A gripper's jaw chamber breathes through two openings, and each needs a guard that stops chips and holds a 2 mm felt pad in place. The opening is 8 mm wide; from the centre of its round lower end it runs 17 mm up to a lid. Behind it lies a slot of the same shape, 11 mm wide and 2.2 mm deep, into which guard and pad slide from above before the lid goes on. About 1.3 cm³ of air passes each way in less than 0.1 s, with coolant drops and fine chips outside. That makes 2,000 a year.

Coolant would rust plain steel, so the guard is 304 stainless sheet, laser cut flat and blackened.

It is 0.46 mm thick. That leaves 1.74 mm of the slot for the 2 mm felt, which is squeezed and so presses the screen against the lip of the opening. The outline is 10.6 mm wide and ends 0.2 mm below the lid: enough play to slide in freely, while 1.3 mm still overlaps the opening on each side.

Woven mesh would fray at a cut edge this small. Instead the sheet has 0.6 mm holes in columns 0.9 mm apart, at 1 mm pitch, with every second column shifted by half a pitch. This leaves at least 0.4 mm of metal between holes and about 31% open area. The holes are centred over the opening, so the border stays practically solid where it bears on the lip.

The part in build123d (millimetres):

```python
"""Filter screen."""

from math import hypot
from build123d import *

BODY_H = 60.5
WINDOW_W = 8
WINDOW_L = 21
WINDOW_Z = BODY_H - WINDOW_L + WINDOW_W / 2  # centre of the round end
POCKET_W = 11
FILTER_PLAY = 0.2  # round the screen
SCREEN_T = 0.46
MESH_D, MESH_COLUMN, MESH_ROW = 0.6, 0.9, 1  # the mesh is a sheet with staggered holes


def u_shape(width, height):
    """A round end about the origin, running up to a square end at height."""
    with BuildSketch() as shape:
        Circle(width / 2)
        Rectangle(width, height, align=(Align.CENTER, Align.MIN))
    return shape.sketch


FILTER_W = POCKET_W - 2 * FILTER_PLAY
FILTER_TOP = BODY_H - WINDOW_Z - FILTER_PLAY


def mesh_holes():
    """Staggered holes over the window."""
    reach, rows = WINDOW_W / 2, int(WINDOW_L / MESH_ROW)
    columns = int(reach / MESH_COLUMN)
    grid = [(i * MESH_COLUMN, (k + i % 2 / 2) * MESH_ROW) for i in range(-columns, columns + 1) for k in range(-rows, rows)]
    return [(x, y) for x, y in grid if y < FILTER_TOP - MESH_D and (y >= 0 or hypot(x, y) < reach)]


outline = u_shape(FILTER_W, FILTER_TOP)
with BuildPart() as screen:
    with BuildSketch():
        add(outline)
        with Locations(*mesh_holes()):
            Circle(MESH_D / 2, mode=Mode.SUBTRACT)
    extrude(amount=SCREEN_T)

result = screen.part
```
